A cabinet of up to 350 kg is lifted by four M12 eyes at the corners of its roof. The roof sheet is too thin for that pull, so a piece under each corner must lead it into the post.

- Datum: the frame's outer corner, seen from above; a runs along the cabinet's width, b along its depth, both inward.
- The post has an open recess there, with steel walls at a 54 and b 44, which meet in a bend of 1.9 inside radius. The piece can be welded to both.
- The roof sheet lies directly on top.
- Eye axis: a 31.5, b 29.5. Its shank reaches 18.6 below the roof sheet.
- Load: two eyes may take everything, 1.7 kN each, upward.
- At one corner the door's edge swings on a radius of 13.5 about a 8.5, b 6.5.
- At every corner the flange of a side panel reaches in to a 8.5, at b 24.5 to 26.
- The same piece should fit all four corners, which are mirror images in pairs.
- 1,200 a year.

Each eye pulls 350 × 9.81 / 2 = 1,717 N, at 14.5 from the nearer wall of the recess. A flat plate welded to both walls takes that. It is laser cut from S235 and powder coated with the welded frame, the thread masked.

- **Thickness 4.76:** if the nearer wall held it alone, 1,717 × 14.5 / (50 × 4.76² / 6) = 132 MPa, against a yield of 235. A sheet of 2.66 would see 420 MPa.
- **Outline:** 54 × 44, which fills the recess and gives about 90 of weld along two edges. The inner corner is nipped by 3.8 to clear the post's bend.
- **Outer corner:** cut off by 39 × 39. The edge then passes 17 from the hinge axis, 3.5 clear of the door, and 3.2 clear of the side panels' flanges.
- **Hole 14.8:** it centres the collar of an M12 weld nut on the underside, so the eye pulls the nut against the plate.
- **Four corners:** being flat, the plate is turned over for the mirrored ones, before its nut is welded on.

CAD program (OpenSCAD, mm):

```openscad
// Corner plate.

$fn = 96;

WIDTH = 1000;
DEPTH = 600;
SKIN_T = 1.52;
FRAME_T = 1.9;
LUG_T = 4.76;
WELD_NUT_HOLE = 14.8;
PANEL_GAP = 4;
FRAME_X = WIDTH / 2 - SKIN_T - PANEL_GAP;
FRAME_Y = DEPTH / 2 - SKIN_T - PANEL_GAP;
CORNER_CUT = 39;
RECESS_W = 54;
RECESS_D = 44;
EYE_X = 463;
EYE_Y = 265;

module corner_plate() {  // leads an eye's pull into the post; origin on the frame's corner, a along -x, b along y
    nip = 2 * FRAME_T;
    linear_extrude(LUG_T, center = true)
        difference() {
            polygon([
                [-RECESS_W, 0],
                [-CORNER_CUT, 0],
                [0, CORNER_CUT],
                [0, RECESS_D],
                [nip - RECESS_W, RECESS_D],
                [-RECESS_W, RECESS_D - nip]
            ]);
            translate([EYE_X - FRAME_X, FRAME_Y - EYE_Y])
                circle(d = WELD_NUT_HOLE);
        }
}

corner_plate();
```
